The rotor of a stirrer motor drives a chuck at one end and a fan at the other. Design the shaft that joins them. Positions in mm from the motor's front face, positive toward the chuck.

- Two plain bronze bearings, bore 7.94, length 11, centred at -4 and -80.5.
- Rotor core: bore 7.95, length 30.5, centred at -42.25. It goes on from one end, over a bearing's place, and must not slip.
- Chuck: bore 7.94, from 14.5 on, with an M4 set screw at 20.25. The user's stirring shaft butts against the end at 32.
- Fan: 1 thick, front face at -97. Its 5.2 hole has a flat 2.1 from the centre. A 1 mm washer and an M5 lock nut 6.2 high follow.
- A guard wall stands at -109.
- Torque 0.154 N m at about 1,550 rpm.
- 3,000 a year.

Fits settle this shaft, since 0.154 N m stresses an 8 mm bar to only about 1.6 MPa. I turn it from C45 and grind the journals to 7.91 mm, which leaves 0.03 mm in the bearings and the chuck.

The core has to slide over a journal and then grip. A knurl, 20 mm long and 8.0 mm across, lies at the core's middle: the 7.95 mm bore clears the journal and is pressed onto the knurl.

At the chuck end a flat, 16 mm long and 2.9 mm from the axis, takes the set screw, so the screw drives on a face and its burr stays below the diameter. At the rear the shaft steps down at -97 to an M5 spigot 10 mm long. The step seats the fan, and a flat 2 mm from the axis drives it. A relief to 3.8 mm lets the thread run out. The spigot ends 2 mm before the guard. A slim 0.3 x 1.5 mm taper on the rear step leads the shaft into its bearing.

The part in build123d (millimetres):

```python
"""Shaft."""

from build123d import *

SHEET = 1
STACK = 30.5
LEAD_IN_L, LEAD_IN = 1.5, 0.3  # taper on the rear step: length and depth
SKIRT = 27
MOTOR_L = 2 * SKIRT + STACK
BORE = 7.94  # 5/16 inch: bearings and the chuck's motor end
SHAFT_D = BORE - 0.03
KNURL_D = 8
KNURL_L = 20
FAN_Z = -97
SPIGOT_D = 5
SPIGOT_L = 10
SPIGOT_FLAT = 2
SPIGOT_RELIEF = 1.3
SPIGOT_ROOT = 3.8
SHAFT_TIP, SHAFT_FLAT, SHAFT_FLAT_L, SHAFT_CHAMFER = 32, 2.9, 16, 0.7
UP, DOWN = (Align.CENTER, Align.CENTER, Align.MIN), (Align.CENTER, Align.CENTER, Align.MAX)

with BuildPart() as shaft:
    with Locations((0, 0, FAN_Z)):
        Cylinder(SHAFT_D / 2, SHAFT_TIP - FAN_Z, align=UP)
        Cylinder(SPIGOT_D / 2, SPIGOT_L, align=DOWN)
    rims = shaft.edges().filter_by(GeomType.CIRCLE).sort_by(Axis.Z)
    chamfer([rims[0], rims[-1]], SHAFT_CHAMFER)
    shoulder = shaft.faces().filter_by(Plane.XY).sort_by(Axis.Z)[1]
    chamfer(shoulder.outer_wire().edges(), LEAD_IN, LEAD_IN_L, reference=shoulder)
    with Locations((0, 0, -MOTOR_L / 2)):
        Cylinder(KNURL_D / 2, KNURL_L)
    with BuildSketch(Plane.XY.offset(FAN_Z - SHEET)):  # thread relief behind the fan's seat
        Circle(SPIGOT_D)
        Circle(SPIGOT_ROOT / 2, mode=Mode.SUBTRACT)
    extrude(amount=-SPIGOT_RELIEF, mode=Mode.SUBTRACT)
    for flat, top, length in ((SHAFT_FLAT, SHAFT_TIP, SHAFT_FLAT_L), (SPIGOT_FLAT, FAN_Z, SPIGOT_L)):
        with Locations((flat + 1, 0, top)):
            Box(2, SHAFT_D, length, align=DOWN, mode=Mode.SUBTRACT)

result = shaft.part
```
